- Hidden beam in a waiter robot's forearm; it carries one side of the tray.
- Datum: the elbow's centre; x runs level and forward.
- At the elbow it is welded to an upright steel tube, 20 mm square with a 2 mm wall, at 90 degrees.
- Two 12 mm posts stand on its top face at x = 271 and 331. Their M5 screws come from above, and nobody can reach inside or below.
- The forearm's shell is threaded over it from the front, through an opening 21 mm square with 4 mm corners.
- Load: 52 N of dishes at x = 443 and 7 N of tray at x = 318.
- Wiped-down surroundings; spills can creep into the shell along the posts, and leave by a drain underneath.
- Two per robot make 300 a year.

Matching the upright gives a clean mitre: 20 mm square S235 tube with a 2 mm wall, sawn at 45 degrees through the elbow's centre. Both tubes then meet edge to edge for welding, and nothing sticks out to stop the shell. The tube also passes the 21 mm opening with 0.5 mm a side.

The elbow is the worst place. 52 x 0.443 + 7 x 0.318 = 25 N m, over a section modulus of about 690 mm³, is 36 MPa.

The posts' screws need threads that a 2 mm wall cannot give, so the top face has two 7 mm holes for M5 rivet nuts. They are countersunk to 9 mm: the heads lie flush, and the shell slides over them. The holes weaken the tensioned side, but at the rear one the moment is down to 9 N m and the stress to about 20 MPa.

The tube ends 344 mm from the elbow, 13 beyond the front hole's centre.

Bare S235 would rust where spills creep in, so the tube is painted after welding, before the rivet nuts are set.

CAD program (FreeCAD, mm):

```python
"""Forearm core. Z runs forward from the elbow's centre, as the brief's x does; X points up."""

import FreeCAD as App
import Part
from FreeCAD import Vector

SHOULDER_X = -14
RIVET_NUT = {4: (6, 8), 5: (7, 9)}
TUBE_CORNER = 4
CORE = 20
CORE_WALL = 2
CORE_END = 330
POST_X = (257, 317)
REACH_L = CORE_END - SHOULDER_X


def countersunk(spots, direction, d, head, depth):
    """Holes with a 90 degree countersink down from a plane, to subtract."""
    sink = (head - d) / 2
    holes = []
    for spot in spots:
        cone = Part.makeCone(head / 2 + 1, d / 2, sink + 1, spot - direction, direction)
        hole = Part.makeCylinder(d / 2, depth - sink, spot + direction * sink, direction)
        holes.append(cone.fuse(hole))
    return holes


def rounded_bar(size, corner, start, end):
    bar = Part.makeBox(size, size, end - start, Vector(-size / 2, -size / 2, start))
    long_edges = [e for e in bar.Edges if e.BoundBox.ZLength > (end - start) / 2]
    return bar.makeFillet(corner, long_edges)


def box_tube(size, wall, start, end):
    outer = rounded_bar(size, TUBE_CORNER, start, end)
    inner = rounded_bar(size - 2 * wall, TUBE_CORNER - wall, start, end)
    return outer.cut(inner)


core = box_tube(CORE, CORE_WALL, -CORE, REACH_L)

# through the elbow's centre, facing forward and down, to the side that is kept
mitre = Part.Face(Part.makePolygon([
    Vector(-2 * CORE, -CORE, -2 * CORE),
    Vector(2 * CORE, -CORE, -2 * CORE),
    Vector(2 * CORE, -CORE, 2 * CORE),
    Vector(-2 * CORE, -CORE, -2 * CORE),
])).extrude(Vector(0, 2 * CORE, 0))
core = core.cut(mitre)

spots = [Vector(CORE / 2, 0, x - SHOULDER_X) for x in POST_X]
for hole in countersunk(spots, Vector(-1, 0, 0), *RIVET_NUT[5], 4):
    core = core.cut(hole)

result = core
Part.show(result)
```
